Twelve barrel-shaped rollers round the rim let a wheelchair's front wheel, 250 mm in diameter, slide sideways; this part is the running surface of one. The roller's axis lies 93 mm from the wheel's centre, square to a wheel radius, and positions along it count from that radius. It sits on a glass-filled nylon core whose outside radius is 28.8 mm at 9, 26.8 mm at 24.5, then steps to 19.2 mm, and is 18.8 mm at 30.5, 15 mm at 52 and 14.8 mm at 58, where the core ends. The next roller begins 30 degrees on round the wheel, and this one's small end nests in it. One roller at a time carries the wheel's whole load, up to 850 N, on wet pavement, grit and kerbs. The yearly need is 48,000.

The outline has to be the wheel's own circle, or the chair would bump twelve times a turn. So the radius at each position t is √(125² − t²) − 93: 32 mm at the big end and 17 mm at the small one. The tread runs from 3.5 to 59 mm. That leaves 7.5 mm of rim bare before the next roller. The first 5.5 mm of that roller's tread is a lip with no core behind it, which gives way under the load. So the wheel bridges about 13 mm, and drops by 13² / (8 × 125), or nearly 0.2 mm.

Natural rubber grips wet ground and stands tearing at kerbs. It is vulcanised straight onto the core, as a pushed-on sleeve could creep under side load. It is about 3 mm thick at both ends and about 10 mm behind the core's step. At the small end it laps over the core's end face.

Four V grooves, 1.4 mm wide and 0.8 mm deep, divide it into five bands. The mould splits through the roller's axis, so the grooves and the barrel shape come free.

The model, in OpenSCAD:

```openscad
// Roller tread.

$fn = 180;

// bore, outside, width, inner ring
BEARING_6201 = [12, 32, 10, 18.4];
BEARING_6901 = [12, 24, 6, 15.8];
FRONT_R = 125;
ROLLER_AXIS = 93;
// along the roller, from the wheel's radius square to it
ROLLER_LIP = 3.5;
ROLLER_END = 59;
ROLLER_GROOVES = [14, 26, 37, 48];
ROLLER_SEAT = 20.5;
CORE_MOUTH = 9;
CORE_END = 58;
CORE_RIM = [28.8, 26.8];
CORE_FLOOR = 4;
CORE_WALL = 2.8;
CORE_GRIP = 0.08;

ARC_STEPS = 12;

function unit(v) = v / norm(v);
function turned(v, a) = [v.x * cos(a) - v.y * sin(a), v.x * sin(a) + v.y * cos(a)];

// The arc of radius r that rounds corner p between its neighbours a and b.
function rounded(a, p, b, r) =
    let (
        u = unit(p - a),
        v = unit(b - p),
        turn = atan2(cross(u, v), u * v),
        spoke = [u.y, -u.x] * r * sign(turn),
        centre = p - u * r * tan(abs(turn) / 2) - spoke
    )
    [for (i = [0 : ARC_STEPS]) centre + turned(spoke, turn * i / ARC_STEPS)];

// The points of an outline through corners [x, y, radius]; the radius may be left out.
function outline(corners) =
    let (n = len(corners), points = [for (c = corners) [c[0], c[1]]])
    [for (k = [0 : n - 1])
        each len(corners[k]) < 3
            ? [points[k]]
            : rounded(points[(k + n - 1) % n], points[k], points[(k + 1) % n], corners[k][2])];

// A roller's radius: its outline lies on the wheel's circle.
function tread_radius(t) = sqrt(pow(FRONT_R, 2) - pow(t, 2)) - ROLLER_AXIS;

// the seats of the bearings
BIG_R = (BEARING_6201[1] - CORE_GRIP) / 2;
BIG_W = BEARING_6201[2];
SMALL_R = (BEARING_6901[1] - CORE_GRIP) / 2;
SMALL_W = BEARING_6901[2];

CORE_OUTSIDE = [
    [CORE_RIM[0], CORE_MOUTH],
    [CORE_RIM[1], ROLLER_SEAT + CORE_FLOOR, 1],
    [BIG_R + CORE_WALL + 0.4, ROLLER_SEAT + CORE_FLOOR, 2.5],
    [BIG_R + CORE_WALL, ROLLER_SEAT + BIG_W],
    [SMALL_R + CORE_WALL + 0.2, CORE_END - SMALL_W],
    [SMALL_R + CORE_WALL, CORE_END]
];
TREAD_HOLLOW = [
    [29.2, ROLLER_LIP],
    each CORE_OUTSIDE,
    [SMALL_R + 0.6, CORE_END],
    [SMALL_R + 1, ROLLER_END]
];

// The running surface from lip to end: arcs with a V groove between each two.
function tread_outside() =
    let (
        starts = [ROLLER_LIP, for (g = ROLLER_GROOVES) g + 0.7],
        ends = [for (g = ROLLER_GROOVES) g - 0.7, ROLLER_END]
    )
    [for (k = [0 : len(starts) - 1])
        each concat(
            [for (i = [0 : ARC_STEPS])
                let (t = starts[k] + (ends[k] - starts[k]) * i / ARC_STEPS)
                [tread_radius(t), t]],
            k < len(ROLLER_GROOVES)
                ? [[tread_radius(ROLLER_GROOVES[k]) - 0.8, ROLLER_GROOVES[k]]]
                : []
        )];

module tread() {
    rotate_extrude()
        polygon(outline(concat(
            tread_outside(),
            [for (k = [len(TREAD_HOLLOW) - 1 : -1 : 0]) TREAD_HOLLOW[k]]
        )));
}

tread();
```
